A folding drone propeller has two blades, each turning on a 4 mm shoulder screw that stands in a hub 26 mm from the rotor's axis, and this part holds the screws' upper ends, 6 mm above the faces on which the blades lie. It rests on the hub's middle block and is clamped by four M2.5 screws on a 12 mm circle, two of them on the line through the blades. At 4,400 rpm a 21 g blade, with its centre of mass 133 mm out, pulls with about 600 N, up to half of it here; the blades fold 90 degrees each way under the part, in rain, and 480 are needed a year.

Each blade screw should be held at both ends, so that hub and plate share the 600 N. That works only if the upper holes stand exactly over the lower ones. The outline is laser-cut, but the two 4 mm holes are then circled with an end mill, to H7 and a position tolerance of 0.02 mm.

The plate is 3 mm of 6061-T6. A 300 N pull presses on 4 x 3 mm with 25 MPa. The section beside the hole is 10 x 3 mm and sees 10 MPa, so strength leaves plenty in hand.

The ends are 14 mm wide, which gives the screw heads a full seat. The waist is 24 mm across to surround the clamp screws, and 10 mm fillets join the two. A 3 mm hole marks the centre. The surface stays bare, since 6061-T6 stands rain well.

CAD program (build123d, mm):

```python
"""Hub plate."""

import math
from functools import cache
from build123d import *

def both(points):
    """Each point, and its mirror image at -x."""
    return [(side * x, *rest) for x, *rest in points for side in (1, -1)]


def polar(radius, angle, about=(0, 0)):
    return (about[0] + radius * math.cos(math.radians(angle)), about[1] + radius * math.sin(math.radians(angle)))


def ring_of(diameter, start=45, about=(0, 0)):
    return [polar(diameter / 2, start + 90 * k, about) for k in range(4)]


HUB_SCREWS = ring_of(12, 0)
HUB_PLATE_T = 3
HUB_WAIST = 12
HUB_END = 7
BLADE_PIVOT = 26
SHOULDER_D = 4
CLEAR = {2: 2.4, 2.5: 2.9, 3: 3.4, 4: 4.5, 6: 6.5}
UNDER = (Align.CENTER, Align.CENTER, Align.MAX)
UP = (0, 0, 1)


def facing(point, way):
    """A place whose z axis points this way."""
    return Plane(point, z_dir=way).location


def level(points, z, way=UP):
    return [facing((x, y, z), way) for x, y in points]


def holes(places, diameter, depth):
    """Holes into the part being built, from places that face out of it."""
    with Locations(*places):
        Cylinder(diameter / 2, depth, align=UNDER, mode=Mode.SUBTRACT)


def hub_plan():
    with BuildSketch() as plan:
        SlotCenterToCenter(2 * BLADE_PIVOT, 2 * HUB_END)
        Circle(HUB_WAIST)
        fillet([v for v in plan.vertices() if abs(abs(v.Y) - HUB_END) < 1e-6 and abs(v.X) < HUB_WAIST], 10)
    return plan.sketch


BLADE_PIVOTS = both([(BLADE_PIVOT, 0)])


@cache
def make_hub_plate():
    with BuildPart() as plate:
        extrude(hub_plan(), HUB_PLATE_T)
        holes(level([(0, 0)], HUB_PLATE_T), 3, HUB_PLATE_T)
        holes(level(BLADE_PIVOTS, HUB_PLATE_T), SHOULDER_D, HUB_PLATE_T)
        holes(level(HUB_SCREWS, HUB_PLATE_T), CLEAR[2.5], HUB_PLATE_T)
    return plate.part


result = make_hub_plate()
```
